Design the first segment of a powered prosthetic finger. Datum: the knuckle spindle's axis; x to the fingertip, z to the palm.

- Spindle: 3 mm m6 x 13, through a fixed toothed sector 16.2 mm across and 3.5 mm thick, with a 0.9 mm spacer each side.
- Gearmotor: 10 mm diameter, axis at z -11.1, face at x 8, nose M5.5 x 0.5, 1.5 mm long.
- Worm on that axis, centred at x 0: 8.4 x 5.6 mm, a 0.5 mm washer at each end, 0.1 mm total float. It runs on two pressed 4 mm stubs with 4.7 mm heads.
- Two 0.8 mm cords at y ±2.1, z -4.25; two thin motor wires at y 4.6, z -5.25.
- Fingertip carrier seats at x 35 on a 0.5 mm shim, which may be left out or grow to 1.5 mm; M1.6 x 8 screw at z -2.65, through the carrier's 2.2 mm flange.
- Open, it lands on a 2.5 mm screw tip at x -4.2, y -4.3, z -4.8; closed, the sector's horn lands on it at z -7.6.
- A plastic cover, 15.2 mm across, closes knuckle and worm; its two ears, 11.6 mm apart, snap over the spindle's ends.
- Loads: 0.98 N m at the knuckle, 131 N along the worm.
- At most 17 mm wide; sweat; 200 a year.

Motor, worm and both stubs share one axis, so I want the motor bore and both stubs' seats cut in one set-up. That points to milling from bar. Aluminium 6061-T6 holds the motor's fine thread and the worm's 131 N at low mass, and anodising protects it from sweat.

The body is 13 mm wide and round over the motor. A 10.04 mm bore leaves walls of about 1.5 mm.

A 5.4 mm slot takes sector and spacers with 0.1 mm to spare. It leaves two lugs, 11.2 mm across outside, each 2.9 mm thick round the spindle. The worm's stubs come from the ends, so the worm itself drops into a pocket from the back of the finger. The pocket is 6.7 mm long: worm, two washers and the 0.1 mm of float.

Cords and wires get their own drillings, 2.2 and 1.8 mm, above the motor. At the knuckle the wires leave through a groove round one lug, where they can wrap as the finger closes. A heel lands on the stop screw, and the slot's floor on the horn.

CAD program (CadQuery, mm):

```python
"""Motor housing. Of the worm's two stubs, the pintle is the one at the back end, and the quill the one next to the motor."""

import math
import cadquery as cq

OPEN_ANGLE = 13  # of the open finger to the fixed block that holds sector and stop screw
MODULE = 0.6
TEETH = 25
WORM_PITCH_D = 12 * MODULE
WORM_L = 5.6
MOTOR_Z = -(MODULE * TEETH + WORM_PITCH_D) / 2
MOTOR_X = 8
MOTOR_BORE = 10.04
NOSE_D = 5.5
NOSE_PITCH = 0.5
NOSE_TAP = 2.25
JOURNAL_D = 4
HEAD_BORE = NOSE_D - NOSE_PITCH
QUILL_STEP = MOTOR_X - NOSE_TAP - 1.5 * NOSE_PITCH
PINTLE_HEAD_L = 0.6
WASHER_T = 0.5
END_FLOAT = 0.05
SPINDLE_D = 3
SPINDLE_GRIP = 0.01
LEAD_IN = 0.3
HOUSING_W, HOUSING_TOP, HOUSING_CORNER, HOUSING_BACK, HOUSING_END = 13, -0.75, 3.5, -6.5, 35
LUG_R, LUG_W, LUG_FOOT, LUG_SHOULDER, LUG_RUNOUT = 3.5, 11.2, 8, -4.4, (9, 4.5)
STOP_AT = (-3, -4.3, -5.6)  # the stop screw's tip in the fixed block's axes; turned by OPEN_ANGLE, it lies at x -4.2, z -4.8 in the finger's
STOP_FACE = 3.2
HEEL_Z = -8.4
KEEL_R, KEEL_Z, KEEL_END = 3.3, -8, 4  # round the worm the housing narrows from this height to a boss for the pintle
SLOT_W, SLOT_END, SLOT_FLOOR, MILL_CORNER = 5.4, 10.8, -7.6, 1.6
SEAM_X, SEAM_W, SEAM_DEPTH = 11.4, 0.4, 0.15  # the line round the housing, ahead of the slot
POCKET_L, POCKET_W, POCKET_FLOOR = WORM_L + 2 * (WASHER_T + END_FLOAT), 9, -7.5  # the worm's
TENDON_Y, TENDON_Z, TENDON_HOLE = 2.1, -4.25, 2.2
WIRE_Y, WIRE_Z, WIRE_HOLE = 4.6, -5.25, 1.8
GROOVE_END, GROOVE_FLOOR, GROOVE_W = 5, 3.6, 3.5  # the wires wrap round the lug here as the finger closes
CARRIER_SCREW_Z = -2.65
CARRIER_SCREW_D = 1.6
CARRIER_TAP = (6.2, 7.5)


def polar(radius, angle):
    return radius * math.cos(math.radians(angle)), radius * math.sin(math.radians(angle))


def turned(point, angle):
    return polar(math.hypot(*point), math.degrees(math.atan2(point[1], point[0])) + angle)


def touch(radius, point, side):
    """Where a line from the point touches a circle about the origin."""
    return polar(radius, math.degrees(math.atan2(point[1], point[0]) + side * math.acos(radius / math.hypot(*point))))


def finger_section(x, top=HOUSING_TOP):
    """The first segment across: round over the motor, flat on the palm side."""
    half = HOUSING_W / 2
    return (
        cq.Workplane("YZ", origin=(x, 0, 0))
        .moveTo(half, MOTOR_Z)
        .lineTo(half, top - HOUSING_CORNER)
        .tangentArcPoint((-HOUSING_CORNER, HOUSING_CORNER))
        .lineTo(HOUSING_CORNER - half, top)
        .tangentArcPoint((-HOUSING_CORNER, -HOUSING_CORNER))
        .lineTo(-half, MOTOR_Z)
        .threePointArc((0, MOTOR_Z - half), (half, MOTOR_Z))
        .close()
    )


def keel_section(x, radius):
    """The knuckle across: upright sides that run in to a round back about the worm."""
    half, top = HOUSING_W / 2, 3 * LUG_R
    y, rise = touch(radius, (half, KEEL_Z - MOTOR_Z), -1)
    z = MOTOR_Z + rise
    return (
        cq.Workplane("YZ", origin=(x, 0, 0))
        .polyline([(y, z), (half, KEEL_Z), (half, top), (-half, top), (-half, KEEL_Z), (-y, z)])
        .threePointArc((0, MOTOR_Z - radius), (y, z))
        .close()
    )


def lug_outline():
    foot, bottom = (LUG_FOOT, HOUSING_TOP), MOTOR_Z - HOUSING_W
    heel = [turned((STOP_AT[0], STOP_AT[2] + side * STOP_FACE / 2), -OPEN_ANGLE) for side in (1, -1)]
    front, back = touch(LUG_R, foot, 1), touch(LUG_R, heel[0], -1)
    return (
        cq.Workplane("XZ")
        .moveTo(*front)
        .threePointArc((0, LUG_R), back)
        .polyline([*heel, (HOUSING_BACK, HEEL_Z), (HOUSING_BACK, bottom), (LUG_FOOT, bottom), foot], includeCurrent=True)
        .close()
    )


def ear_rooms():
    """What is taken off the lugs' outer faces for the cover's ears."""
    x, radius = LUG_RUNOUT
    return (
        cq.Workplane("XY", origin=(0, 0, LUG_SHOULDER))
        .pushPoints([(x - 10, side * (LUG_W / 2 + radius)) for side in (-1, 1)])
        .slot2D(20 + 2 * radius, 2 * radius)
        .extrude(15)
    )


def groove():
    corners = [(GROOVE_END, -LUG_R), (GROOVE_END, -LUG_R - GROOVE_W), (HOUSING_BACK - 2, -LUG_R - GROOVE_W), (HOUSING_BACK - 2, 2), (-LUG_R, 2)]
    return (
        cq.Workplane("XZ", origin=(0, GROOVE_FLOOR, 0))
        .polyline([(0, -LUG_R), *corners, (-LUG_R, 0)])
        .threePointArc(polar(LUG_R, 225), (0, -LUG_R))
        .close()
        .extrude(-5)
        .edges("|Y")
        .filter(lambda e: math.hypot(e.Center().x, e.Center().z) > LUG_R + 0.1)  # all but the ends of the arc
        .fillet(MILL_CORNER)
    )


housing = (
    keel_section(HOUSING_BACK, KEEL_R)
    .extrude(KEEL_END - HOUSING_BACK)
    .union(finger_section(KEEL_END, top=3 * LUG_R).extrude(LUG_FOOT - KEEL_END))
    .intersect(lug_outline().extrude(HOUSING_W, both=True))
    .union(finger_section(LUG_FOOT).extrude(HOUSING_END - LUG_FOOT))
)

seam = finger_section(SEAM_X).extrude(SEAM_W).cut(finger_section(SEAM_X).offset2D(-SEAM_DEPTH).extrude(SEAM_W))
housing = housing.cut(seam).cut(ear_rooms())

# for the sector
slot = cq.Workplane("XY", origin=(0, 0, SLOT_FLOOR)).rect(2 * SLOT_END, SLOT_W).extrude(15).edges("|Z").fillet(MILL_CORNER)
# the worm goes in from the back of the finger
pocket = cq.Workplane("XY", origin=(0, 0, POCKET_FLOOR)).rect(POCKET_L, POCKET_W).extrude(-15).edges("|Z").fillet(MILL_CORNER)
housing = housing.cut(slot).cut(pocket).cut(groove())

for d, y, z, to in (
    (MOTOR_BORE, 0, MOTOR_Z, MOTOR_X),
    (NOSE_D, 0, MOTOR_Z, MOTOR_X - NOSE_TAP),
    (HEAD_BORE, 0, MOTOR_Z, QUILL_STEP),
    (JOURNAL_D, 0, MOTOR_Z, HOUSING_BACK),
    (WIRE_HOLE, WIRE_Y, WIRE_Z, 0),
    (TENDON_HOLE, TENDON_Y, TENDON_Z, SLOT_END - MILL_CORNER),
    (TENDON_HOLE, -TENDON_Y, TENDON_Z, SLOT_END - MILL_CORNER),
    (CARRIER_SCREW_D, 0, CARRIER_SCREW_Z, HOUSING_END - CARRIER_TAP[0]),
    (CARRIER_SCREW_D - 0.35, 0, CARRIER_SCREW_Z, HOUSING_END - CARRIER_TAP[1]),
):
    housing = housing.cut(cq.Workplane("YZ", origin=(HOUSING_END, y, z)).circle(d / 2).extrude(to - HOUSING_END))

# for the pintle's head
housing = housing.cut(cq.Workplane("YZ", origin=(HOUSING_BACK, 0, MOTOR_Z)).circle(HEAD_BORE / 2).extrude(PINTLE_HEAD_L))

# lead-in for the gearmotor
lead_in = cq.Solid.makeCone(
    MOTOR_BORE / 2 - LEAD_IN,
    MOTOR_BORE / 2 + LEAD_IN,
    2 * LEAD_IN,
    cq.Vector(HOUSING_END - 2 * LEAD_IN, 0, MOTOR_Z),
    cq.Vector(1, 0, 0),
)
housing = housing.cut(cq.Workplane(obj=lead_in))

result = housing.copyWorkplane(cq.Workplane("ZX", origin=(0, LUG_W / 2, 0))).cskHole(
    SPINDLE_D - SPINDLE_GRIP, SPINDLE_D + 2 * LEAD_IN, 90
)
```
